The right-hand side of a benchtop analyzer needs an outer cover over its pumps, valves and a motor.

- Datums: the outer face of the steel side wall, the bench top, and the middle of the case from front to rear.
- The wall is 2 mm thick. It reaches 345.5 mm to the front and 346 mm to the rear, and its top is 671.5 mm up. Its upper front corner has a radius of 135.5 mm.
- Parts behind the cover stand out up to 112 mm from the wall. The cover may stand out 160 mm.
- A lower skirt, 130 mm out from the wall, ends 226 mm above the bench. The cover overlaps its top edge.
- A removable panel, 398 mm square with corners of 19 mm radius, sits in the cover, centred 30 mm ahead of the middle and 446 mm up.
- Three ABS lugs, bonded inside the cover's rim, take M4 screws through the wall. An ABS frame, bonded behind the opening, holds the panel by magnets.
- Flame-retardant, and wiped with disinfectant.
- No tool for injection moulding at this size.
- 300 a year.

At 700 mm long and 300 a year, this is a job for vacuum forming: one simple tool and a trimming fixture. The sheet is flame-retardant ABS, 6 mm thick, painted afterwards. Forming stretches 0.34 m² of it to 0.64 m², which leaves 3 mm on average. The rim comes out thicker, so its last 15 mm are routed from inside to 3 mm, to clear the wall and seat the lugs.

The cover is a shallow tray whose rim passes the wall's outer face by 2 mm and hides its edge. It stands out 140 mm, which clears the equipment. Its sides have 1° of draft so that it leaves the tool. That is enough only because the tool is hollow, and the cooling sheet shrinks away from it.

The upper front corner has a radius of 140 mm, concentric with the wall's corner. The other corners have 20 mm, and the edge round the outer face 10 mm, so the hot sheet isn't drawn thin in sharp corners.

I form the tray with a closed underside and cut that off 220 mm above the bench. The skirt's top edge then disappears 6 mm behind the cover. The panel's opening is routed to 400 mm square with 20 mm corners, which leaves a gap of 1 mm.

CAD program (CadQuery, mm):

```python
"""Right shell. x counts from the middle of the case, so the wall's outer face is at x = 360; y counts rearward from the middle, z up from the bench top."""

import math
import cadquery as cq

HALF_WIDTH = 500
FRONT = -350
REAR = 350
WALL_X = 358
SHELL_Z, SHELL_R, SHELL_REAR_R, SHELL_EDGE, SHELL_T, SHELL_DRAFT = (220, 676), 140, 20, 10, 3, 1
HATCH_Y = -30
HATCH_Z = 446
HATCH_SIZE = (400, 400)


def shell_body(inset, past=0):
    """The right shell as a full body, inset from its skin; past carries it on beyond the rim."""
    e = inset - past * math.tan(math.radians(SHELL_DRAFT))
    y0, y1 = FRONT + e, REAR - e
    z0, z1 = SHELL_Z[0] - 30 + e, SHELL_Z[1] - e
    r, front_r = SHELL_REAR_R - e, SHELL_R - e
    length = HALF_WIDTH - WALL_X - inset + past
    plane = cq.Workplane("YZ", origin=(WALL_X - past, 0, 0))
    slab = plane.rect(2000, 2000).extrude(length)
    return (
        plane.moveTo(y0 + r, z0)
        .lineTo(y1 - r, z0)
        .tangentArcPoint((y1, z0 + r), relative=False)
        .lineTo(y1, z1 - r)
        .tangentArcPoint((y1 - r, z1), relative=False)
        .lineTo(y0 + front_r, z1)
        .tangentArcPoint((y0, z1 - front_r), relative=False)
        .lineTo(y0, z0 + r)
        .tangentArcPoint((y0 + r, z0), relative=False)
        .close()
        .extrude(length + 1, taper=SHELL_DRAFT)
        .intersect(slab)
        .faces(">X")
        .edges()
        .fillet(SHELL_EDGE - inset)
    )


def make_right_shell():
    below = cq.Workplane("XY", origin=(0, 0, SHELL_Z[0])).rect(2000, 2000).extrude(-100)
    hatch = (
        cq.Workplane("YZ", origin=(HALF_WIDTH - 10, HATCH_Y, HATCH_Z))
        .rect(*HATCH_SIZE)
        .extrude(11)
        .edges("|X")
        .fillet(20)
    )
    return shell_body(0).cut(shell_body(SHELL_T, 5)).cut(below).cut(hatch)


result = make_right_shell()
```
